Dirty water sucked off the floor collects in this tank inside a scrubbing robot. Origin: middle of the tank's underside; y to the rear, z up.

- Hold 15 litres to the roof, under a vacuum of 0.1 bar.
- It stands on soft pads. A lip at y -232.5 stops its front; the next tank begins at x -106, the frame with its nuts and screw ends at x 107.
- A beam crosses at z 207, y 102, and presses it down through a soft pad 7 mm thick.
- Two upright 32 mm pipes enter through the floor at (25, 14.5) and (0, -117.5), in grommets for 38 mm holes. A level probe enters from above at (0, -202.5), grommet hole 16 mm.
- A litter basket, 104 x 76 mm with its middle at (0, 5.5), hangs on the first pipe and is lifted out by hand.
- It drains into a rubber elbow with a 32 mm socket, 40 mm outside, mouth at x 5, y 240, z 20. The tray's rear lip, at y 260.5 to 262.5, ends at x -11 and reaches up to z 23.
- Dirt and detergent; 1,500 a year.

A closed, seamless vessel with one large mouth suits rotational moulding. The mould is cheap for 1,500 a year, and detergent does not dissolve HDPE. It can crack polyethylene that stands under stress, though, so the tank needs a moulding grade with high stress-crack resistance. The process wants even walls and round corners, so I give it 4 mm walls, large radii and a degree of draft.

The body is 200 x 465 x 202 mm and holds about 15.4 litres to the roof. The vacuum presses on each long side with 0.01 N/mm² x 465 x 202 = 940 N. A flat side would cave in, so three upright flutes, 10 mm deep, break it into short spans. Beads stiffen floor and roof.

The mouth is 112 x 208 mm and lies over both pipes, so the basket comes straight up. It sits in a raised neck, which gives a cap and a seal something to grip.

The drain spout is moulded on, 32 mm outside, low on the rear wall; the mould parts at its middle. Mouth, pipe holes and the spout's 23 mm bore are cut afterwards.

The spout stands at x 11, 6 mm beside the elbow's place in the brief. At x 5 the elbow would reach x 5 - 20 = -15 and run 4 mm into the end of the tray's rear lip at x -11. At x 11 it reaches x 11 - 20 = -9, which leaves 2 mm of air. I ask the designers of the drain and the rear cover to move the elbow, and the hole that it passes through, by the same 6 mm to x 11, before the mould is made.

The part in CadQuery (millimetres):

```python
"""Recovery tank."""

import math

import cadquery as cq

X, Y, Z = cq.Vector(1, 0, 0), cq.Vector(0, 1, 0), cq.Vector(0, 0, 1)


def rod(at, way, d, length):
    return cq.Solid.makeCylinder(d / 2, length, cq.Vector(*at), way)


def rounded(w, h, r):
    """A rounded rectangle."""
    return cq.Sketch().rect(w, h).vertices().fillet(r)


def mirrored(half):
    """An outline from its right half."""
    return half + [(-c[0], *c[1:]) for c in half[::-1] if c[0]]


TANK = (200, 465, 202)
TANK_X = 103
TANK_Y = 77.5
TANK_WALL = 4
NECK, NECK_Y, NECK_H, MOUTH = (142, 238), -57.5, 18, (112, 208)
GROMMET_HOLE = 38
SUCTION_AT = (128, 92)
FAN_AT = (103, -40)
PROBE_Y = -125
FLUTE_YS, FLUTE, FLOOR_BEADS, ROOF_BEADS, BEAD = (-140, -15, 110), 10, (-170, -55, 85, 160), (170,), (80, 18, 12)  # they stiffen the tank against the fan's vacuum
SPOUT_X, SPOUT_Z, SPOUT_D, SPOUT_BORE, SPOUT_END = 11, 20, 32, 23, 260  # far enough over for the 40 mm elbow to clear the tray's rear lip


def parting_line(inset):
    """The fluted outline of the tank at the height of its spout."""
    x, y = TANK[0] / 2, TANK[1] / 2
    flutes = [c for v in FLUTE_YS for c in ((x, v - 40), (x - FLUTE, v - 15), (x - FLUTE, v + 15), (x, v + 40))]
    ring = mirrored([(x, -y), *flutes, (x, y)])
    face = cq.Face.makeFromWires(cq.Wire.makePolygon([cq.Vector(*c, SPOUT_Z) for c in ring], close=True))
    face = face.fillet2D(30, [v for v in face.Vertices() if abs(v.Y) < y - 1])
    face = face.fillet2D(35, [v for v in face.Vertices() if v.Y < 1 - y])
    face = face.fillet2D(65, [v for v in face.Vertices() if v.Y > y - 1])
    wire = face.outerWire()
    return wire.offset2D(-inset)[0] if inset else wire


def tank_body(inset):
    """The mould parts at the height of the recovery tank's spout."""
    h = TANK[2]
    bead_l, bead_r, bead_h = BEAD
    r = bead_r + inset
    d = r * math.sqrt(0.5)
    bead = (
        cq.Workplane("XZ")
        .moveTo(-bead_l / 2 - r, 0)
        .threePointArc((-bead_l / 2 - d, -d), (-bead_l / 2, -r))
        .lineTo(bead_l / 2, -r)
        .threePointArc((bead_l / 2 + d, -d), (bead_l / 2 + r, 0))
        .close()
        .revolve(360, (0, 0, 0), (1, 0, 0))
    )

    parting = parting_line(inset)
    upper = cq.Workplane(obj=parting).toPending().extrude(h - SPOUT_Z - inset, taper=1)
    lower = cq.Workplane(obj=parting).toPending().extrude(inset - SPOUT_Z, taper=1)
    body = upper.union(lower).faces("<Z or >Z").edges().fillet(10 - inset)

    for ys, side, z, turn in ((FLOOR_BEADS, "<Z", bead_h - bead_r, 0), (ROOF_BEADS, ">Z", h + bead_r - bead_h, 180)):
        for v in ys:
            body = body.cut(bead.rotate((0, 0, 0), (1, 0, 0), turn).translate((0, v, z)))
        rims = [edge for wire in body.faces(side).val().innerWires() for edge in wire.Edges()]
        body = body.newObject(rims).fillet(8 - inset)

    neck = (
        cq.Workplane("XY", origin=(0, NECK_Y, h - inset))
        .placeSketch(rounded(NECK[0] - 2 * inset, NECK[1] - 2 * inset, 34 - inset))
        .extrude(NECK_H, taper=2)
    )
    body = body.union(neck).faces(">Z").edges().fillet(7 - inset)
    roof = body.faces("|Z").faces(">Z[-2]").val()
    foot = max(roof.innerWires(), key=lambda wire: wire.Length())
    return body.newObject(foot.Edges()).fillet(3 + inset)


def spouted_body(inset):
    y = TANK[1] / 2
    return (
        tank_body(inset)
        .union(rod((SPOUT_X, y - 20, SPOUT_Z), Y, SPOUT_D - 2 * inset, SPOUT_END - y + 20 - inset))
        .faces("%CYLINDER")
        .faces(">Y")
        .edges()
        .filter(lambda edge: edge.Center().y < y + 1)
        .fillet(3 + inset)
        .faces(">Y")
        .edges()
        .fillet(6 - inset)
    )


def in_tank(at):
    return at[0] - math.copysign(TANK_X, at[0]), at[1] - TANK_Y


RECOVERY_PORTS = [(in_tank(SUCTION_AT), GROMMET_HOLE), (in_tank(FAN_AT), GROMMET_HOLE)]
PROBE_PORT = (0, PROBE_Y - TANK_Y), 16
SPOUT = (SPOUT_X, SPOUT_END, SPOUT_Z), -Y, SPOUT_BORE

mouth = (
    cq.Workplane("XY", origin=(0, NECK_Y, TANK[2] + NECK_H - 6))
    .placeSketch(rounded(*MOUTH, 20))
    .extrude(8)
)

piece = spouted_body(0).cut(spouted_body(TANK_WALL)).cut(mouth)
for at, d in RECOVERY_PORTS:
    piece = piece.cut(rod((*at, -1), Z, d, 7))
piece = piece.cut(rod((*PROBE_PORT[0], TANK[2] + 1), -Z, PROBE_PORT[1], 7))
piece = piece.cut(rod(*SPOUT, 8))

result = piece
```
